A freezer has to know when its door is open. A plunger switch under the header does this; we need the piece on the door that presses it.

Measure from the door's top face and from the plunger's end at mid-stroke, with the door shut. The plunger is 7 mm in diameter, lies horizontal with its axis 10 mm above the door, and points at the user. It moves 3 mm either way and pushes back with 2 N. The switch's body ends 8 mm behind the plunger's end. The door's top runs on for 24 mm in front of it, and the header hangs 17 mm above.

The door's top has two pilot holes for 4.2 mm screws, 13 mm in front of the plunger's end and 25 mm to each side of its axis. The door's rest position varies by a millimetre or two, so the piece must be adjustable. Dew and cleaning fluid reach it. Yearly number: 2,000.

With 2 N to resist, an angle of 1 mm sheet is stiff enough. I choose stainless steel 304, since the plunger would rub through paint or zinc at a place that gets damp. It is laser cut, folded once and tumbled to take off the burrs.

The upstand is 14 mm high. The plunger's upper edge is at 13.5 mm, so its whole face meets metal, and 3 mm remains below the header. The foot is 22 mm deep and, with the screws in mid-slot, stays within the door's top.

Adjustment comes from two slots, 10 mm long and 5 mm wide, that run in the plunger's direction. A 4.2 mm screw can shift 2.9 mm either way in them, about the whole half-stroke. The fitter sets the plunger to mid-stroke and tightens. The piece is 70 mm wide, which leaves 7.5 mm of metal beside each slot.

CAD program (CadQuery, mm):

```python
"""Striker."""

import cadquery as cq

SHEET = 1
LAP = 20  # the foot is 2 mm deeper
CLEAR = 5


def grid(us, vs):
    return [(u, v) for u in us for v in vs]


def span(size, middle=0):
    return middle - size / 2, middle + size / 2


STRIKER_SCREWS = grid([13], span(50))

striker = (
    cq.Workplane("XZ")
    .moveTo(0, 14)
    .lineTo(0, 2 * SHEET)
    .tangentArcPoint((2 * SHEET, 0), relative=False)
    .lineTo(LAP + 2, 0)
    .lineTo(LAP + 2, SHEET)
    .lineTo(2 * SHEET, SHEET)
    .tangentArcPoint((SHEET, 2 * SHEET), relative=False)
    .lineTo(SHEET, 14)
    .close()
    .extrude(70 / 2, both=True)
)

slots = (
    cq.Workplane("XY")
    .pushPoints(STRIKER_SCREWS)
    .slot2D(2 * CLEAR, CLEAR)
    .extrude(SHEET)
)
striker = striker.cut(slots)

result = striker
```
